A small servo motor lies crosswise in a robot's forearm and drives a toothed belt. This part holds the motor over an opening and lets the belt be tensioned. The datum is the motor's axis, with x along the forearm, in the line of the belt.

- Ledge: opening 49 mm along x and 64 mm across; four M4 threads at x = ±31 mm, 20 mm either side.
- Motor: 40 mm square, behind the ledge's plane, with its shaft pointing out. Its pilot is 30 mm across and 2.5 mm high. Two M4 clearance holes lie opposite each other on a 46 mm diagonal circle; their screws go in from the motor's side, and 5 mm of each stands out of the flange.
- Belt pull: about 100 N along x, 22 mm outside the ledge.
- Adjustment: at least ±1.5 mm along x.
- Room outside: 17 mm up to the pulley.
- 3,000 a year.

The motor's screws come from behind, so the plate itself must hold the threads. That sets its thickness: 5 mm of S235 gives an M4 1.25 diameters of thread and uses all of the screw that stands out. The belt's 2.2 N m hardly loads such a plate.

It is a flat laser-cut blank of 56 × 76 mm, and only the two threads need a second operation. Along the forearm it bridges the 49 mm opening and rests on 13.5 mm of ledge at each end. A 30.3 mm hole centres the motor by its pilot.

The four fixing holes are slots, 4.5 mm wide with 3 mm of travel along the belt. The plate and motor slide together by ±1.5 mm, and the same screws then clamp them. Beyond each slot 3.25 mm of metal is left. Zinc plating keeps the sliding faces from rusting together.

The part in CadQuery (millimetres):

```python
"""Motor plate. The motor's axis is z, and the face on the ledge is z = 0. Here y runs along the forearm, where the brief has x."""

import cadquery as cq

CLEARANCE = {4: 4.5}  # ISO 273 medium

# The servo motor's pilot, bolt circle and thread
PILOT, BOLT_CIRCLE, M = 30, 46, 4

MOTOR_PLATE, MOTOR_PLATE_T, BELT_TAKE_UP = (56, 76), 5, 3

result = (
    cq.Workplane("XY")
    .rect(*MOTOR_PLATE)
    .extrude(MOTOR_PLATE_T)
    .edges("|Z")
    .fillet(4)
)

result = (
    result.cut(cq.Workplane("XY").circle(PILOT / 2 + 0.15).extrude(MOTOR_PLATE_T))
    # slots to tension the belt
    .cut(
        cq.Workplane("XY")
        .rarray(40, 62, 2, 2)
        .slot2D(BELT_TAKE_UP + CLEARANCE[4], CLEARANCE[4], 90)
        .extrude(MOTOR_PLATE_T)
    )
    # threads for the motor's screws, at their nominal diameter
    .cut(
        cq.Workplane("XY")
        .polarArray(BOLT_CIRCLE / 2, 45, 360, 2)
        .circle(M / 2)
        .extrude(MOTOR_PLATE_T)
    )
)
```
